An emergency stop button sits in a delivery robot's front flap, and its contacts stick out into the bin. Protect them from the goods.

Datum: the button's axis on the flap's inner face; x across, z up, depth into the bin. The contacts are 30 mm wide (x) and 38 high (z), and reach 43 deep. Their leads arrive from the sides, at about 35 deep, and the cores go into the contacts' upper and lower ends. The flap has four M3 studs at x ±15, z ±40, standing 7 mm proud. A hinge leaf begins below z −49. A fixed shelf's edge is 63 deep, and the flap must swing free of it.

In hard braking, 30 kg of loose goods press with about 50 N. An electrician must get at the terminals. 50 a year.

Wires come in at both sides, so a box would only be in their way. A hat section, open left and right, covers the contacts above, below and behind.

It is 1.5 mm 5052-H32, laser cut, folded with the feet first, and coated white. Inside it is 55 high, which leaves 8.5 mm above and below the contacts for the cores, and 50.5 deep, which leaves 7.5 mm behind them for wires. Outside it is 52 deep, 11 mm short of the shelf. Its 50 mm width passes the contacts by 10 on each side.

50 N in the middle of the crown gives 50 × 55 / 4 = 0.69 N m on 19 mm³, or 37 MPa: no dent.

The feet are 16 mm long and end at z ±45, clear of the hinge. Holes of 4.2 mm over the M3 studs forgive the scatter of four folds. Four nuts free it for the electrician.

The part in build123d (millimetres):

```python
"""Stop guard. A hat over the stop button's contacts, standing on z = 0, the flap's inner face. Here z is the depth into the bin, and y is up."""

from build123d import *

SKIN = 1.5  # thickness of the sheet
CLEAR = {3: 3.4, 4: 4.5, 5: 5.5, 6: 6.6}
GUARD_H, GUARD_DEEP, GUARD_W, GUARD_FOOT, GUARD_STUDS = 58, 52, 50, 16, (30, 80)


def pattern(span, centre=(0, 0)):
    """The corners of a rectangle of holes; two holes where one side is 0."""
    return sorted({(centre[0] + i * span[0] / 2, centre[1] + j * span[1] / 2) for i in (-1, 1) for j in (-1, 1)})


def folded(plane, corners, t):
    """The section of a bent sheet with an inside radius of one thickness. The metal lies left of the line through the corners."""
    face = [Vector(c) for c in corners]
    ways = [(b - a).normalized() for a, b in zip(face, face[1:])]
    normals = [Vector(-w.Y, w.X) for w in (ways[0], *ways, ways[-1])]
    back = [p + (a + b) * t / (1 + a.dot(b)) for p, a, b in zip(face, normals, normals[1:])]
    with BuildSketch(plane) as section:
        Polygon(*face, *reversed(back), align=None)
        for p, q, before, after in zip(face[1:], back[1:], ways, ways[1:]):
            outer, inner = (p, q) if before.cross(after).Z > 0 else (q, p)
            fillet(section.vertices().sort_by_distance(outer)[0], 2 * t)
            fillet(section.vertices().sort_by_distance(inner)[0], t)
    return section.sketch


def hat(width, height, foot):
    """The inner corners of a hat section that stands on its feet."""
    return [(-width / 2 - foot, 0), (-width / 2, 0), (-width / 2, height), (width / 2, height), (width / 2, 0), (width / 2 + foot, 0)]


with BuildPart() as guard:
    extrude(folded(Plane.YZ, hat(GUARD_H - 2 * SKIN, GUARD_DEEP - SKIN, GUARD_FOOT + SKIN), SKIN), amount=GUARD_W / 2, both=True)
    with Locations(*pattern(GUARD_STUDS)):
        Hole(CLEAR[3] / 2 + 0.4)

result = guard.part
```
